- Six of these hold a robot's central probe housing inside its frame ring, one to each frame side.
- Datum: the housing's vertical axis, with distances measured outward along the spoke.
- At 125.5 mm it butts against the flat inner face of the frame. An M3 screw comes through from outside and reaches 6.5 mm past that face, on the spoke's axis.
- The housing's wall ends at 55 mm. Beyond it, out to 66 mm, a saddle with a half-round groove 10.2 mm across lies on top of the spoke. Its vertical M3 screw stands at 61 mm and reaches 2.5 mm below the spoke's axis.
- Take 30 N, the robot's whole weight, on one spoke at that screw.
- Visible part, indoors. Twelve a year.

A round bar suits the groove, so I take drawn 10 mm bar in 6061-T6, sawn to 69.5 mm. The inner end then stops at 56 mm, 1 mm clear of the housing's wall.

The outer end is tapped M3, 9 mm deep, for a screw that enters 6.5 mm. Its last 5 mm are turned down to 7 mm, which makes this the bar's weakest section. With 30 N at 64.5 mm the moment is 1935 N mm. A 7 mm neck with a 3 mm hole has a section modulus of 32.5 mm³, so the stress is 60 MPa, low for this alloy. The end screw sees 1935/3 = 645 N.

A cross hole 5 mm from the inner end is tapped M3 right through the bar. The saddle's screw gets 7.5 mm of thread there without a nut underneath. A jig sets this hole 64.5 mm from the turned end, which butts against the frame, so that an error in the sawn length doesn't shift it from the saddle's screw. The bar is then tumbled and anodised black for looks.

CAD program (OpenSCAD, mm):

```openscad
// Spoke. Its inner end on z = 0; the hole for the housing's screw runs along y.

$fn = 96;

M3 = 3;
FRAME_FLATS = 257;
FRAME_T = 3;
FRAME_OUT = FRAME_FLATS / 2;
FRAME_IN = FRAME_OUT - FRAME_T;
SPOKE_D = 10;
SPOKE_R = 56;
SPOKE_NECK_D = 7;
SPOKE_NECK_L = 5;
SPOKE_NECK_CHAMFER = 0.5;
SPOKE_L = FRAME_IN - SPOKE_R;
SPOKE_THREAD = 9;
LUG_SCREW_R = 61;
eps = 0.01;

module spoke_body() {
    rotate_extrude()
        polygon([
            [0, 0],
            [SPOKE_D / 2, 0],
            [SPOKE_D / 2, SPOKE_L - SPOKE_NECK_L],
            [SPOKE_NECK_D / 2, SPOKE_L - SPOKE_NECK_L],
            [SPOKE_NECK_D / 2, SPOKE_L - SPOKE_NECK_CHAMFER],
            [SPOKE_NECK_D / 2 - SPOKE_NECK_CHAMFER, SPOKE_L],
            [0, SPOKE_L]
        ]);
}

// A hole down from the spoke's outer end
module end_hole(d, depth) {
    translate([0, 0, SPOKE_L - depth])
        cylinder(d = d, h = depth + eps);
}

module spoke() {
    difference() {
        spoke_body();
        end_hole(M3, SPOKE_THREAD);
        end_hole(M3 - 0.5, SPOKE_THREAD + 1.5);
        translate([0, 0, LUG_SCREW_R - SPOKE_R])
            rotate([90, 0, 0])
                cylinder(d = M3, h = 2 * SPOKE_D, center = true);
    }
}

spoke();
```
